A pane of up to 600 kg turns by hand about a level axis. We need the fixed disc behind the turning flange.

Datum: the axis at the disc's front face, seen from behind. A bearing hub, 88.9 outside, passes through the disc flush with its front. Two fork arms, 100 wide and 12.7 thick, meet its back edge-on, their outer faces 73.1 above and below the axis. The turning flange runs 7 ahead. In that gap a loose stop ring, 94 across and 6.35 thick, turns on the axis. A pin in the flange, 54 from the axis, pushes the ring's 28 wide tab against one stop pin or the other.

An index plunger, M20×1.5, screws in from behind at 61 right and 35 down. Two 10 mm stop pins, slotted spring pins, are pressed in at 66.1 left and 45.1 above and below, standing 6 out and 10 deep.

The pane's weight acts 206 ahead of the face. A man can turn the pane against a stop with 225 Nm. Outdoor use; 150 a year.

The pane bends the joint by 5.89 kN × 0.206 m = 1.2 kNm. The disc passes that from the hub to the two fork arms as a push and a pull of about 9 kN, 133 mm apart. I use 12.7 mm S355 plate, which also takes the stop pins' full 10 mm and gives the plunger 12.7 mm of thread.

The diameter is 180 mm. It covers the outer corners of the fork arms, which lie 88.6 mm from the axis, and leaves 5 mm of rim outside the stop pins. Against a stop, 225 Nm at 80 mm is 2.8 kN, or 28 MPa in the pin's hole on average. The push comes 3 mm ahead of the face and tilts the pin, so the hole's mouth sees 28 × (1 + 6 × 8 / 10), about 165 MPa. That is under half the plate's yield of 355.

The middle hole is 89.2 mm, 0.3 over the hub, so that the hub drops in for welding. The weld runs behind the disc only, as a bead in front would catch the stop ring. All of this is flat work for the laser, with the pin holes drilled and the plunger's hole tapped.

The model, in CadQuery:

```python
"""Fork disc."""

from math import asin, cos, degrees, radians, sin
import cadquery as cq

T13 = 12.7
DISC_D = 180
TURN_LOCK = (61, -35)
ROTATION_HUB = (88.9, 54)
DOWEL_D = 10
DRIVER_R = 54
STOP_R = 80
TAB_W = 28
LOCKS = {"swing lock": (24, 16, 12, 25.6, 15), "rotation lock": (20, 12, 18, 31, 15), "release lock": (16, 8, 9, 16.5, 8)}  # thread, pin, their lengths, stroke


def polar(length, angle, start=(0, 0)):
    return start[0] + length * cos(radians(angle)), start[1] + length * sin(radians(angle))


RING_SWING, RING_REST = (degrees(asin((TAB_W + DOWEL_D) / 2 / r)) for r in (DRIVER_R, STOP_R))
STOP_DOWELS = [polar(STOP_R, 180 + s * (RING_SWING + RING_REST)) for s in (-1, 1)]

result = (
    cq.Workplane("XY")
    .circle(DISC_D / 2)
    .circle((ROTATION_HUB[0] + 0.3) / 2)
    .pushPoints([TURN_LOCK])
    .circle(LOCKS["rotation lock"][0] / 2)
    .pushPoints(STOP_DOWELS)
    .circle(DOWEL_D / 2)
    .extrude(T13)
)
```
